In a biosafety cabinet a fabric duct ends in a brim, 1118 × 508 mm outside and 20 mm wide, that must be pressed evenly on a filter's gasket although a fitter reaches only the front. From the filter's middle, five springs of 195 N on 10 mm sleeves push down 270 mm in front, at 0, ±220 and ±440 mm across; 314 mm behind, at ±560.5 mm, fixed 3 mm plates offer pivot slots 7 mm wide and 31.5 mm high, their tops 39 mm above the brim. The duct's walls, 1078 × 468 mm, rise through the clamp, a tube of 20 × 80 × 1112 mm stiffens its rear edge, and its front must lift 100 mm to free the filter; the 2,000 made a year enter through an opening 1128 mm wide, stop short of a wall 357 mm behind the middle, and are gassed before service.

With force available only at the front, the clamp is a lever. The springs' 975 N becomes 975 × 584 / 314 = 1813 N at the filter's middle, or 29 kPa on 63,440 mm² of gasket. It is laser cut and folded from 3 mm 304, and a tube is welded across its front.

- **Window:** 1081 × 471 mm clears the duct's walls by 1.5 mm and leaves metal over nearly the whole brim.
- **Sides:** folded up 60 mm, they carry the load from springs to pivots without much bending. The frame is 1124 mm wide and just passes the opening.
- **Tails:** each side runs on into a tail 30 mm high. It holds 419 N, and where it leaves the frame it is 51 mm deep: 419 × 56 / 1300 = 18 MPa. Its 1.5 mm of play in the slot lets the front rise 100 mm.
- **Front:** the strip reaches past the filter to take five 11 mm sleeve holes, and a 22 mm lip stiffens it between springs. Alone, the two are too limp to press evenly: the gasket under the strip should take 639 N of the springs' 975 N, and the other 336 N, on its way to the sides, would bow it 5 mm, where the gasket is squeezed only 2 mm. The front's middle would then be pressed harder than its corners, and 29 kPa would be only a mean. So a second tube like the rear one, 20 × 80 × 1112 mm with a 1.5 mm wall, is welded on the strip from 238 to 258 mm in front of the filter's middle; it cuts the bow to 0.2 mm. Its ends stop 3 mm short of the sides and stay open to the gas.

The model, in OpenSCAD:

```openscad
// Clamp frame. A lever on two tails behind the supply filter. The front bolts press it down; with its front raised 100 mm the filter slides free.

$fn = 96;

T_FRAME = 3;
SEAL = 20;
SUPPLY = [1118, 508, 76];  // 44 x 20 x 3 in filter
SUPPLY_Y = -359;
CLAMP_SCREWS = [for (x = [-440 : 220 : 440]) [x, -629]];
CLAMP_X = SUPPLY[0] / 2 + 3;
CLAMP_REAR = SUPPLY[1] / 2 + 4;
PIVOT_Y = -45;
TAIL = [9, 39];
SUPPLY_SLEEVE = 10;  // outside
CLAMP_BEAM = 80;  // height of the front tube; the rear one is a separate part
T_BEAM = 1.5;  // its wall
PLENUM_X = SUPPLY[0] / 2 - SEAL;
PLENUM_Y = SUPPLY[1] / 2 - SEAL;

front = CLAMP_SCREWS[0][1] - SUPPLY_Y - 19;
shoulder = PIVOT_Y - SUPPLY_Y - 6;
tail_end = shoulder + 40;
tail_chamfer = 8;
side_height = 60;
lip_height = 22;
bend = 2 * T_FRAME;  // outside radius; the inside radius is T_FRAME
eps = 0.1;

function arc(centre, r, start, end) =
    let (steps = $fn / 4)
    [for (i = [0 : steps])
        let (a = start + (end - start) * i / steps)
        centre + r * [cos(a), sin(a)]];

// Side plate with its tail, in y and z; it runs eps into the folded side
module tail_profile() {
    polygon([
        [CLAMP_REAR - eps, TAIL[0]],
        [tail_end - tail_chamfer, TAIL[0]],
        [tail_end, TAIL[0] + tail_chamfer],
        [tail_end, TAIL[1] - tail_chamfer],
        [tail_end - tail_chamfer, TAIL[1]],
        [shoulder, TAIL[1]],
        [CLAMP_REAR, side_height],
        [CLAMP_REAR - eps, side_height]
    ]);
}

// Base with both sides folded up, in x and z
module channel_profile() {
    left = [-CLAMP_X + bend, bend];
    right = [CLAMP_X - bend, bend];
    polygon(concat(
        [[-CLAMP_X, side_height]],
        arc(left, bend, 180, 270),
        arc(right, bend, 270, 360),
        [[CLAMP_X, side_height], [CLAMP_X - T_FRAME, side_height]],
        arc(right, T_FRAME, 360, 270),
        arc(left, T_FRAME, 270, 180),
        [[-CLAMP_X + T_FRAME, side_height]]
    ));
}

// Base with the front lip folded up, in y and z
module lip_profile() {
    centre = [front + bend, bend];
    polygon(concat(
        [[front, lip_height]],
        arc(centre, bend, 180, 270),
        [[CLAMP_REAR, 0], [CLAMP_REAR, T_FRAME]],
        arc(centre, T_FRAME, 270, 180),
        [[front + T_FRAME, lip_height]]
    ));
}

// Tube welded on the front strip, in y and z; it runs eps into the strip
module beam_profile() {
    corner = T_BEAM + 0.5;  // outside radius
    translate([-CLAMP_REAR, T_FRAME - eps])
        difference() {
            offset(r = corner)
                translate([corner, corner])
                    square([SEAL - 2 * corner, CLAMP_BEAM + eps - 2 * corner]);
            translate([T_BEAM, T_BEAM + eps])
                square([SEAL - 2 * T_BEAM, CLAMP_BEAM - 2 * T_BEAM]);
        }
}

module frame() {
    difference() {
        union() {
            for (side = [0, 1])
                mirror([side, 0, 0])
                    translate([CLAMP_X - T_FRAME, 0, 0])
                        rotate([90, 0, 90])
                            linear_extrude(T_FRAME)
                                tail_profile();

            translate([0, CLAMP_REAR, 0])
                rotate([90, 0, 0])
                    linear_extrude(CLAMP_REAR - front - bend)
                        channel_profile();

            rotate([90, 0, 90])
                linear_extrude(2 * (CLAMP_X - bend), center = true) {
                    lip_profile();
                    beam_profile();
                }
        }

        translate([0, 0, -eps])
            linear_extrude(T_FRAME + 2 * eps) {
                square([2 * PLENUM_X + 3, 2 * PLENUM_Y + 3], center = true);
                for (p = CLAMP_SCREWS)
                    translate([p[0], p[1] - SUPPLY_Y])
                        circle(d = SUPPLY_SLEEVE + 1);
            }
    }
}

frame();
```
